- Joins one tail rotor blade to the hub and lets it turn about its long axis to change pitch.
- Datum: the rotor's centre; stations run out along the blade.
- Hub journal with bearings: ball bearing 61904 (20 x 37 x 9) from station 24, roller thrust bearing 81104 (20 x 35 x 10) from 56, ball bearing 6202 (15 x 35 x 11) from 70.5. A nut ends at 97.
- The thrust bearing takes the whole pull; the 6202 must float.
- Blade root: 22 mm thick, starts at 99, with two 6 mm fitted bolts at 116, 13 mm either side of the axis, 50 mm under the head.
- Control horn: a foot 12 mm thick on stations 37 to 56, 20.5 mm from the axis, with two M4 screws at 42 and 51.
- Pull about 18 kN at 2,965 rpm; pitch moment up to 33 N m.
- Rain and grit. 40 a year.

Everything follows the pull: from the bolts through the fork and barrel to a shoulder at station 56, which bears on the thrust bearing. The barrel is 46 mm outside and 35 inside there. Less the horn's slot, that is about 670 mm², so 18 kN gives 27 MPa. That suits 7075 and leaves room for fatigue.

Barrel and bores are turned. The 61904's seat opens toward the hub and the outer bore toward the blade, with only a 22 mm bore between them, so the grip is turned round in the lathe. The second end must be clocked true to the first, so that the bearing seats share one axis. The 61904 has a tight seat. The outer bore is a plain 35 mm right to the end, so the 6202 can slide, and it and the thrust bearing go in from the blade's end.

The barrel then widens by a cone to 60 mm. Flats 50 mm apart and a 22 mm slot make it a fork that holds the blade in double shear.

A shallow slot, 12.24 mm wide, keys the horn's foot, so its two M4 screws needn't resist the pitch moment alone.

CAD program (FreeCAD, mm):

```python
"""Tail grip."""

import FreeCAD as App
import Part
from FreeCAD import Vector

X, Y, Z = Vector(1, 0, 0), Vector(0, 1, 0), Vector(0, 0, 1)
SNUG = 0.015

mouth, seat, shoulder, root, bolts, end = 22, 24, 56, 97, 116, 129
barrel, fork, flats, gap = 46, 60, 25, 22
bolt, bolt_y = 6, 13
pad = (37, 56, 20.5)
horn_screw, horn_t = 4, 12
inner, outer = "61904", "6202"
BEARINGS = {"6202": (15, 35, 11), "61904": (20, 37, 9)}


def grip_section(edge=0.5):
    """The half section of the turned piece, as (x, radius); square outer corners are chamfered by edge."""
    shaft, bore, wide = BEARINGS[inner]
    snug = (bore - SNUG) / 2
    relief = (bore - 5) / 2
    neck = (shaft + 2) / 2
    rear = BEARINGS[outer][1] / 2
    outside = [
        (mouth, barrel / 2 - edge), (mouth + edge, barrel / 2),
        (root - 25, barrel / 2), (root + 5, fork / 2),
        (end - edge, fork / 2), (end, fork / 2 - edge),
    ]
    inside = [
        (mouth, snug + edge), (mouth + edge, snug),
        (seat + wide, snug),
        (seat + wide, relief + edge), (seat + wide + edge, relief),
        (seat + wide + 2, relief),
        (seat + wide + 2, neck + edge), (seat + wide + 2 + edge, neck),
        (shoulder - edge, neck), (shoulder, neck + edge),
        (shoulder, rear),
        (end - edge, rear), (end, rear + edge),
    ]
    return outside + inside[::-1]


half, corner = horn_t / 2 + 0.12, horn_t / 4 + 0.2

points = [Vector(x, radius, 0) for x, radius in grip_section()]
section = Part.Face(Part.makePolygon(points + points[:1]))
part = section.revolve(Vector(0, 0, 0), X, 360)
part = part.common(Part.makeBox(end, 2 * fork, 2 * flats, Vector(0, -fork, -flats)))
part = part.cut(Part.makeBox(end - root, 2 * fork, gap, Vector(root, -fork, -gap / 2)))

# keys the horn
pocket = Part.makeBox(pad[1] - pad[0] + 2 * corner, fork - pad[2], 2 * half,
                      Vector(pad[0] - corner, pad[2], -half))
pocket = pocket.makeFillet(corner, [e for e in pocket.Edges if e.BoundBox.YLength > 1])
part = part.cut(pocket)

for x in (pad[0] + horn_screw + 1, pad[1] - horn_screw - 1):
    part = part.cut(Part.makeCylinder(horn_screw / 2, pad[2], Vector(x, 0, 0), Y))

for s in (-1, 1):
    part = part.cut(Part.makeCylinder(bolt / 2, fork, Vector(bolts, s * bolt_y, -fork / 2), Z))

result = part.removeSplitter()
Part.show(result)
```
